- A fixed stud on the tilt axis of a dividing head. An idler gear runs on it, and a stop bracket slides on its end.
- Datum: the body's side face, positive outward. The body has a 20 mm bore, which opens into its greased gear chamber 21 mm in.
- Idler: 20 mm bore, z = 7 to 46.8 mm; it needs a thrust face at z = 7.
- Collar: 20 mm bore, z = 47 to 57 mm, held by an M5 set screw at mid-length.
- Bracket: 14 mm long, with a 15 mm bore through its inner 11 mm and a wider recess beyond. It slides between z = 57 and 61 mm at its inner face and is held by an M5 set screw 4 mm from that face.
- Both screws press from the same side and must not raise burrs that jam the bores.
- Loads: 270 N across the axis from the gear; 65 N at 29 mm radius from the bracket, whose pin takes it at z = 87 mm.
- Oiled, among chips; 400 a year.

The stud must never turn or creep, so its root is pressed in: 20.04 mm in the 20 mm bore, 18 mm deep. A 27 mm shoulder, 7 mm thick, stops it on the body and gives the idler its thrust face.

The journal is 19.96 mm and runs on under the collar. Stress does not matter here: 270 N at the gear's middle, 15 mm out, is 4 Nm, and the bracket's 65 N, 87 mm out, is 5.7 Nm. Even if both bend the same way, their 9.7 Nm is about 12 MPa at the root. The bores set the diameter.

Beyond 56.8 mm the stud steps down to 14.96 mm for the bracket and ends at 72 mm. Each set screw has a flat, so its burr stays below the round surface. The collar's flat starts at 48 mm, clear of the idler's journal. The bracket's runs from 58 mm to the end, which covers the whole 4 mm slide, and it also resists the 1.9 Nm twist.

It is turned from C45 bar, flatted, and ground on its fits.

CAD program (CadQuery, mm):

```python
"""Centre stud."""

import cadquery as cq

RUN = 0.04
END_PLAY = 0.2
SPUR_FROM = 7
STUD_D = 20
STUD_IN = 18
IDLER_END = 47
STUD_SEAT = STUD_D + 0.04  # r6, pressed into the body
COLLAR_END = 57
STUD_END = 72
BRACKET_BORE = 15
COLLAR_FLAT, BRACKET_FLAT = (9, IDLER_END + 1), (6, COLLAR_END + 1)  # for the set screws: from the axis, start

stud = (
    cq.Workplane("XY", origin=(0, 0, -STUD_IN))
    .circle(STUD_SEAT / 2)
    .extrude(STUD_IN)
    .faces(">Z")
    .workplane()
    .circle(27 / 2)
    .extrude(SPUR_FROM)
    .faces(">Z")
    .workplane()
    .circle((STUD_D - RUN) / 2)
    .extrude(COLLAR_END - END_PLAY - SPUR_FROM)
    .faces(">Z")
    .workplane()
    .circle((BRACKET_BORE - RUN) / 2)
    .extrude(STUD_END - COLLAR_END + END_PLAY)
    .faces("<Z")
    .edges()
    .chamfer(1)
    .faces(">Z")
    .edges()
    .chamfer(0.5)
)

for x, z in (COLLAR_FLAT, BRACKET_FLAT):
    stud = stud.cut(cq.Workplane("XY", origin=(x, 0, z)).box(5, STUD_D, 40, centered=(False, True, False)))

result = stud
```
